We need a volume knob for a wall intercom panel used in dry rooms. It fits a potentiometer with a 6 mm shaft, flatted to 4.5 mm over the last 8 mm.

Take the front of the panel as datum. The shaft ends 6.5 mm in front of it. The panel is 2.2 mm thick, with a 20.4 mm hole round the shaft, narrowing to 20.3 mm at the back. The potentiometer's 24 mm can lies 2.7 mm behind the datum and must not be rubbed.

The shaft turns 300° against 10 mN m. At mid-travel its flat faces down and the middle of the dial is straight up; the user must see and feel where the knob points. The dial's dots begin 12.2 mm from the axis and must stay visible. Nothing may stand more than 11 mm in front of the panel. A child may push on it with 100 N. The knob goes on from the front, without tools or loose parts. Yearly need: 40,000.

A one-piece knob that simply pushes on suits injection-moulded ABS. The skirt is 19.4 mm across at the foot, which leaves about 0.5 mm a side in the hole, and it stops 0.7 mm short of the can. It tapers to 18 mm under a low dome, so it draws from the tool. The top stands 8.5 mm in front of the panel.

A dimple about 4 mm across, sunk 0.6 mm near the rim, is the pointer. It lies opposite the shaft's flat, so it points straight up at mid-travel.

The skirt is hollow, with a 1.7 mm wall, and a separate tube grips the shaft over 7 mm. Its D-shaped bore is 0.15 mm loose at the mouth and narrows to the shaft's size at the floor, but five small ribs are tight and crush as the shaft enters. They take up the tolerance of both parts. A chamfered mouth leads the shaft in.

The shaft's end bears on the socket floor, under 2 mm of plastic: 100 N over 22.7 mm² is 4.4 MPa.

CAD program (FreeCAD, mm):

```python
"""Knob. The socket takes a 6 mm shaft flatted to 4.5; its flat lies opposite the dimple.

z = 0 is the skirt's foot, 2 mm behind the panel's front; z runs out of the wall, and the dimple lies towards +y.
knob_z (the foot) and board_z (the front of the potentiometer's board) are measured from the wall's face, 11 mm behind the panel's front.
"""

import math

import FreeCAD as App
import Part
from FreeCAD import Vector

boss_draft = 0.6
knob_d, knob_top_d, knob_rim, knob_h, knob_z, knob_r = 19.4, 18, 8.7, 10.5, 9, 0.8
dimple_angle, dimple_r, dimple_depth = 14.5, 3.6, 0.6
knob_wall, hub_wall, hub_depth = 1.7, 1.4, 7
grip, socket_play = 0.2, 0.15  # across a socket: its crush ribs are this tight, its walls this loose at the mouth
lead_in = 0.5  # chamfer on the socket's mouth
board_z = 0.8
shaft_d = 6
shaft_flat = 4.5
shaft_top = knob_z + knob_h - knob_wall - 0.3 - board_z
seat, flat_y = shaft_top + board_z - knob_z, shaft_d / 2 - shaft_flat

origin, x_axis, y_axis, z_axis = Vector(0, 0, 0), Vector(1, 0, 0), Vector(0, 1, 0), Vector(0, 0, 1)


def leaning_block(x, foot_y, top_y, back_y, depth):
    """A block from -x to x, with a flat that leans from foot_y at z = 0 to top_y at z = depth."""
    side = Part.makePolygon([
        Vector(-x, foot_y, 0),
        Vector(-x, back_y, 0),
        Vector(-x, back_y, depth),
        Vector(-x, top_y, depth),
        Vector(-x, foot_y, 0),
    ])
    return Part.Face(side).extrude(Vector(2 * x, 0, 0))


def flatted(play, depth, taper):
    """The flatted shaft, with that much play all round at z = 0, narrowing upwards by taper degrees."""
    r, y = shaft_d / 2 + play, flat_y - play
    shrink = depth * math.tan(math.radians(taper))
    cone = Part.makeCone(r, r - shrink, depth).rotated(origin, z_axis, -90)  # the seam falls to the flat
    return cone.common(leaning_block(shaft_d, y, y + shrink, shaft_d, depth))


def ribbed_socket(crests, depth):
    """A socket for the shaft, mouth at z = 0. Sharp ribs line it like a straight knurl, and crush as the stem goes in."""
    socket = flatted(socket_play / 2, depth, boss_draft)
    outline = Part.makePolygon([
        Vector(-grip / 2, 0, 0),
        Vector(0.5 - grip / 2, -0.3, 0),
        Vector(0.5 - grip / 2, 0.3, 0),
        Vector(-grip / 2, 0, 0),
    ])
    for crest in crests:
        rib = Part.Face(outline).extrude(Vector(0, 0, depth))
        rib.Placement = crest
        socket = socket.cut(rib)
    mouth = flatted(socket_play / 2 + lead_in, 2.5 * lead_in, 30)  # leads the stem in, and on over the ribs
    return socket.fuse(mouth).removeSplitter()


def hub_outside(depth):
    """The hub around the shaft, foot at z = 0, with round corners beside the flat. It narrows towards its foot."""
    shrink = depth * math.tan(math.radians(boss_draft))
    corner_x = math.sqrt((shaft_d / 2) ** 2 - flat_y ** 2)
    corner_angle = math.degrees(math.atan2(flat_y, corner_x))
    r, y = shaft_d / 2 + hub_wall, flat_y - hub_wall
    barrel = Part.makeCone(r - shrink, r, depth, origin, z_axis, 180 - 2 * corner_angle)
    barrel = barrel.rotated(origin, z_axis, corner_angle)
    parts = [leaning_block(corner_x, y + shrink, y, 0, depth)]
    for x, start in ((corner_x, -90), (-corner_x, 180 - corner_angle)):
        corner = Part.makeCone(hub_wall - shrink, hub_wall, depth, origin, z_axis, 90 + corner_angle)
        parts.append(corner.rotated(origin, z_axis, start).translated(Vector(x, flat_y, 0)))
    return barrel.multiFuse(parts).removeSplitter()


def dome(inset):
    """The body of the knob, or the hollow inside it."""
    top, rim, rim_r = knob_h - inset, knob_rim - inset * 0.7, knob_top_d / 2 - inset
    rise = top - rim
    dome_r = rim_r ** 2 / (2 * rise) + rise / 2
    half_angle = math.asin(rim_r / dome_r) / 2
    middle = Vector(dome_r * math.sin(half_angle), 0, top - dome_r * (1 - math.cos(half_angle)))
    foot_edge, rim_edge, crown = Vector(knob_d / 2 - inset, 0, 0), Vector(rim_r, 0, rim), Vector(0, 0, top)
    profile = Part.Wire([
        Part.LineSegment(origin, foot_edge).toShape(),
        Part.LineSegment(foot_edge, rim_edge).toShape(),
        Part.Arc(rim_edge, middle, crown).toShape(),
        Part.LineSegment(crown, origin).toShape(),
    ])
    body = Part.Face(profile).revolve(origin, z_axis, 360)
    rim_edges = [e for e in body.Edges if all(abs(v.Z - rim) < 1e-5 for v in e.Vertexes)]
    return body.makeFillet(knob_r, rim_edges)


def knob_outside():
    rise = knob_h - knob_rim
    dome_r = knob_top_d ** 2 / (8 * rise) + rise / 2
    dimple = (
        Part.makeSphere(dimple_r)
        .rotated(origin, y_axis, -90)  # keeps the seam and poles out of the dimple
        .translated(Vector(0, 0, dome_r + dimple_r - dimple_depth))
        .rotated(origin, x_axis, -dimple_angle)
        .translated(Vector(0, 0, knob_h - dome_r))
    )
    return dome(0).cut(dimple)


crests = [
    *(
        App.Placement(origin, App.Rotation(z_axis, angle)) * App.Placement(Vector(shaft_d / 2, 0, 0), App.Rotation())
        for angle in (30, 90, 150)
    ),
    *(App.Placement(Vector(x, flat_y, 0), App.Rotation(z_axis, -90)) for x in (-1.8, 1.8)),
]
socket = ribbed_socket(crests, hub_depth).translated(Vector(0, 0, seat - hub_depth))
hub = hub_outside(hub_depth + 0.5).translated(Vector(0, 0, seat - hub_depth))

result = knob_outside().cut(dome(knob_wall)).fuse(hub).cut(socket).removeSplitter()
Part.show(result)
```
